- One of two rods that keep a press ram from turning, each 82.5 mm from the ram's axis.
- Runs in a ball bushing for a 20 mm shaft, 80 mm long, over a 200 mm stroke.
- Its ends seat against a yoke and a bridge plate whose faces are 437 mm apart. Each has a 12 mm locating hole, 3.5 mm deep, and an M8 screw that reaches up to 16.5 mm into the rod.
- Side force: 96 N at rated load and 145 N in a jam, acting at the yoke, which stands up to 269 mm from the bushing.
- The tool may turn 0.5° at rated load.
- Exposed to oil mist and dust.
- 400 a year.

Balls roll on this rod under load, so the surface must be hard and the size close. Ready-hardened shafting gives that without heat treatment in the shop. It is ground to 19.96 mm, and hard chrome brings it to 20 g6 and protects the part that leaves the bushing.

As a cantilever the rod bends 96 x 269³ / (3 x 206,000 x 7,854) = 0.39 mm. At 82.5 mm radius that is 0.27°, which leaves room for the give of the bushing.

The ends are turned to spigots 11.96 mm across and 3 mm long. They locate the rod, and the shoulder behind them seats square and sets the 437 mm. The spigot stops 0.5 mm short of the bottom of its hole, so the shoulder always lands first. M8 threads 19 mm deep take the screws. Both ends are alike, so a rod cannot be fitted the wrong way round. A 1 mm chamfer helps it into the balls.

CAD program (CadQuery, mm):

```python
"""Guide rod."""

import math
import cadquery as cq

PITCH = {3: 0.5, 4: 0.7, 5: 0.8, 6: 1.0, 8: 1.25, 12: 1.75}
TAP_DRILL = {4: 3.3, 5: 4.2, 6: 5.0, 8: 6.8, 12: 10.2}
DRILL_POINT = 140
RUN_OUT = 3  # pitches of drilled hole under a blind thread
LEAD = 0.5  # lead-in chamfer of bores, spigots and dowel holes
EDGE = 1  # chamfer of visible edges
PILOT_PLAY = 0.04  # off each spigot
REAR_OVERTRAVEL = 1.5
BOX_H = 47
COVER_T = 6
PLATE_T = 10
PLATE_Z = COVER_T + BOX_H
DECK_Z = PLATE_Z + PLATE_T
HOUSING_H = 45
BUFFER_T = 6
BUFFER_GIVE = BUFFER_T / 4  # how far the ram's rubber end buffer gives before steel meets steel
BARREL_L, BARREL_Z = 360, DECK_Z + HOUSING_H
FLANGE_Z = BARREL_Z + BARREL_L
NOSE_H = 101
ROD_D = 20
ROD_PLAY = 0.04
ROD_THREAD = 19
SPIGOT_D = 12
SPIGOT_H = 3
YOKE_Z = FLANGE_Z + NOSE_H + REAR_OVERTRAVEL + BUFFER_GIVE
BRIDGE_Z = 120
BRIDGE_T = 15
BRIDGE_TOP = BRIDGE_Z + BRIDGE_T
ROD_L = YOKE_Z - BRIDGE_TOP


def point(d):
    return d / 2 / math.tan(math.radians(DRILL_POINT / 2))


def tapped(size, depth):
    """A blind thread."""
    core, deep = TAP_DRILL[size], depth + RUN_OUT * PITCH[size]
    return (
        cq.Workplane("XZ")
        .polyline([(0, 0), (size / 2, 0), (size / 2, depth), (core / 2, depth), (core / 2, deep), (0, deep + point(core))])
        .close()
        .revolve(360, (0, 0), (0, 1))
    )


spigots = (
    cq.Workplane("XY", origin=(0, 0, -SPIGOT_H))
    .circle((SPIGOT_D - PILOT_PLAY) / 2)
    .extrude(ROD_L + 2 * SPIGOT_H)
    .edges("<Z or >Z")
    .chamfer(LEAD)
)
thread = tapped(8, ROD_THREAD).translate((0, 0, -SPIGOT_H))

rod = (
    cq.Workplane("XY")
    .circle((ROD_D - ROD_PLAY) / 2)
    .extrude(ROD_L)
    .edges("<Z or >Z")
    .chamfer(EDGE)
    .union(spigots)
    .cut(thread)
    .cut(thread.mirror("XY", (0, 0, ROD_L / 2)))
)

result = rod
```
